When the rover has backed on to its carrier, a latch bolt must catch it. Design the piece on the rover that the bolt catches; two a year.

Datum is the axis of the rover's rear cross bar, a 30 mm square section. Its underside takes M6 nuts anywhere along its middle line. The bolt is 12 mm in diameter, upright, 78 mm behind that axis. It moves in a mouth that is open at both sides, 20 mm high and centred 3 mm below the bar's underside. The mouth's back wall is 96.5 mm behind the axis. The rover may stand 15 mm to either side, and a rubber bumper sets its place fore and aft to within a few millimetres.

A cover lies 15 mm below the bar. The worst pull is 800 N, if the rover drives against the bolt. Expect mud and rain.

A flat tongue under the bar does this without a bend. It is cut from 6 mm stainless 304, which leaves 7 mm above and below in the mouth and needs no coating for the bolt to rub off.

The slot is 54 mm across and 18 mm fore and aft. A 12 mm bolt can then enter with the rover up to 18 mm off centre, and 3 mm out of place lengthwise.

The strip behind the slot takes the pull. It is 7 mm wide, because the tip must stop short of the mouth's back wall; 2.5 mm remains. As a beam held at both ends, it sees 800 × 54 / 8 = 5.4 N·m on 49 mm³, or 110 MPa. It would start to yield near 1.5 kN.

Three M6 screws, 30 mm apart, hold the tongue. They are countersunk from below, so that nothing hangs toward the cover. The corners have an 8 mm radius.

CAD program (CadQuery, mm):

```python
"""Latch tongue. Reaches aft from under the rover's cross bar; its slot takes the bolt with the rover up to 15 mm to either side.
The origin lies on the bar's underside, 15 mm straight below its axis; X points forward and Z up."""

import cadquery as cq

CLEAR = {3: 3.4, 4: 4.5, 5: 5.5, 6: 6.6, 8: 9, 10: 11}  # ISO 273 medium
SUNK_BELOW = 0.3
HALF = 15
SHELF_X = (-920, -838)
LATCH_X = -912
BOLT_X = 14
TONGUE_W, TONGUE_T, TONGUE_SLOT, TONGUE_SCREWS = 84, 6, (54, 18), (-30, 0, 30)
ROVER_POSTS = (-40, 75)


def countersunk(work, points, d):
    """Holes through the part for ISO 10642 screws, whose heads lie just below the face."""
    mouth = 2.24 * d + 2 * SUNK_BELOW
    return work.pushPoints(points).cskHole(CLEAR[d], mouth, 90)


STOWED_X = SHELF_X[1] + 3 + HALF - ROVER_POSTS[0]

slot = LATCH_X + BOLT_X - STOWED_X - ROVER_POSTS[0]
tip = slot - TONGUE_SLOT[1] / 2 - 7
piece = (
    cq.Workplane("XY")
    .pushPoints([((HALF + tip) / 2, 0)])
    .rect(HALF - tip, TONGUE_W)
    .extrude(-TONGUE_T)
    .edges("|Z")
    .fillet(8)
)
piece = piece.cut(
    cq.Workplane("XY")
    .pushPoints([(slot, 0)])
    .slot2D(*TONGUE_SLOT, angle=90)
    .extrude(-TONGUE_T)
)
piece = countersunk(
    piece.faces("<Z").workplane(origin=(0, 0, -TONGUE_T)),
    [(0, y) for y in TONGUE_SCREWS],
    6,
)

result = piece
```
